A hair straightener's plates must give a little under the hand and come back. Each plate's carrier stands on two of these supports, 10 mm either side of its middle.

Take the carrier's back face as zero. The carrier's wall there is 1.5 mm thick with a 3 mm hole. The arm's seat lies 3.7 mm away: a silicone heat shield 0.5 mm thick, laid on ribs about 1 mm wide. Through a 3.3 mm hole in it a peg 2.9 mm across, with a tapered tip, reaches 1.7 mm toward the carrier. The support must hold on to both without screws or glue.

In use the carrier comes up to 1 mm nearer and also rocks by 1.5°. The two supports share up to 9 N, at which they should give 0.4 to 1 mm. The carrier's back can reach about 220 °C. Each tool has four, so 400,000 a year.

Silicone is soft and stands more heat than other common rubbers, though 220 °C calls for a high-temperature grade. I choose 40 Shore A, compression moulded.

The pad is a tube, 4.5 mm outside with a 2.5 mm bore, which stretches over the 2.9 mm peg and grips it. At the other end a 3 mm neck passes through the carrier's wall to a 4 mm head. The head tapers to 2.4 mm, so it can be pushed through the hole, and it strips from the mould.

The bore's floor lies 1.3 mm from the peg's tip. Sinking and rocking together use 1 + 10 x sin 1.5° = 1.26 mm. The 0.04 mm left is less than the moulding's tolerance, so at full travel the peg may just touch the floor, which is soft and takes no harm.

The tube's 11 mm² over 3 mm, at about 1.7 MPa, gives some 6 N/mm. Half of 9 N then presses it by about 0.75 mm. The heat shield under it gives too: if it is as soft, 4.5 N x 0.5 mm / (7.4 mm² x 1.7 MPa) = 0.18 mm where it is fully backed, and more between the ribs. That makes 0.93 mm or more, close to the 1 mm allowed, to be confirmed on samples that stand on the shield and its ribs. If they give too much, the pad needs a harder grade, such as 50 Shore A.

CAD program (FreeCAD, mm):

```python
"""Float pad. A soft tube, stretched over the shell's peg; its head is buttoned through the carrier."""

import FreeCAD as App
import Part
from FreeCAD import Vector

SINK = 1
CARRIER_IN = 6.3
CARRIER_BACK = 7.8
PAD_D = 4.5
PAD_H = 3.7
PAD_NECK = 3
PEG_D = 3
PEG_L = 1.7
PAD_GRIP = 0.5


r, hole, neck, head = PAD_D / 2, (PEG_D - PAD_GRIP) / 2, PAD_NECK / 2, CARRIER_IN - CARRIER_BACK
floor = PAD_H - PEG_L - SINK - 0.3
pad = Part.makeCone(neck - 0.3, neck + 0.5, 0.55, Vector(0, 0, head - 0.8)).multiFuse([
    Part.makeCylinder(neck + 0.5, 0.25, Vector(0, 0, head - 0.25)),
    Part.makeCylinder(neck, -head, Vector(0, 0, head)),
    Part.makeCylinder(r, PAD_H),
])
pad = pad.cut(Part.makeCylinder(hole, PAD_H - floor + 1, Vector(0, 0, floor)))

result = pad
Part.show(result)
```
